An electric actuator swings a hold-back bar on a palletiser, and this part anchors the actuator's rear end on top of a steel rail 50 mm wide. The actuator lies almost level, with its rear pin 65 mm above the rail, and pushes or pulls with 500 N. The pin is a shoulder screw with an M6 thread 11 mm long, screwed in from the actuator's side. Its shoulder is 20 mm long and the actuator's eye fills it. The face that the shoulder meets stands 1 mm in from the rail's edge, and the rail's top is 4 mm thick. The actuator's gearbox starts 14 mm in front of the pin and reaches down to 43 mm above the rail, and it overlaps this part's plane. The bar swings down and up once for every layer, in a dry hall. One goes on each machine, 60 a year.

A 500 N force 65 mm above the rail gives 32.5 N m at the weld, so the base should be long and the head small. A flat plate welded upright does both. I cut it by laser from 10 mm S235, thick enough for the M6 thread to hold the pin with no nut behind.

The head has a 12 mm radius round the pin, which clears the gearbox by 2 mm. Below it the plate is 24 mm wide, and a gusset widens it to 54 mm at the rail. The gusset starts 30 mm up, 13 mm below the gearbox, so the actuator can tilt a little as the bar swings.

The weakest section is just above the gusset. There 500 N on a 35 mm lever gives 17.5 N m on 960 mm³, or 18 MPa. The actuator pulls 15 mm beside the plate's middle, which adds 7.5 N m of twist and 12 MPa of shear. Together they come to 28 MPa, far below the 235 MPa at which S235 yields.

At the base the bending stress in the plate is 7 MPa. The weld sees more, since the 1 mm of rail on the actuator's side is too narrow for a fillet. A 4 mm fillet must run along the back and round both ends. Its 2.8 mm throat gives 2870 mm³, so it sees 11 MPa in bending and about 5 MPa in shear, low enough for a reversing load on a weld.

The model, in FreeCAD:

```python
"""Actuator lug.

Heights count from the rail's underside, so the lug stands on z = 110.
x = 0 lies 432 mm in front of the pin, and the actuator points towards -x.
"""

import FreeCAD as App
import Part
from FreeCAD import Vector

RAIL_H = 110
ACTUATOR_PIN = (432, 175)
LUG_R, LUG_T, LUG_GUSSET = 12, 10, 30  # the gusset keeps under the actuator's gearbox

x, z = ACTUATOR_PIN
y = -LUG_T / 2

sides = Part.makePolygon([
    Vector(x - LUG_R, y, z),
    Vector(x - LUG_R, y, RAIL_H + LUG_GUSSET),
    Vector(x - LUG_R - LUG_GUSSET, y, RAIL_H),
    Vector(x + LUG_R, y, RAIL_H),
    Vector(x + LUG_R, y, z),
])
top = Part.Arc(
    Vector(x + LUG_R, y, z),
    Vector(x, y, z + LUG_R),
    Vector(x - LUG_R, y, z),
).toShape()
profile = Part.Face(Part.Wire(sides.Edges + [top]))
lug = profile.extrude(Vector(0, LUG_T, 0))

hole = Part.makeCylinder(6 / 2, LUG_T + 2, Vector(x, y - 1, z), Vector(0, 1, 0))

result = lug.cut(hole)
Part.show(result)
```
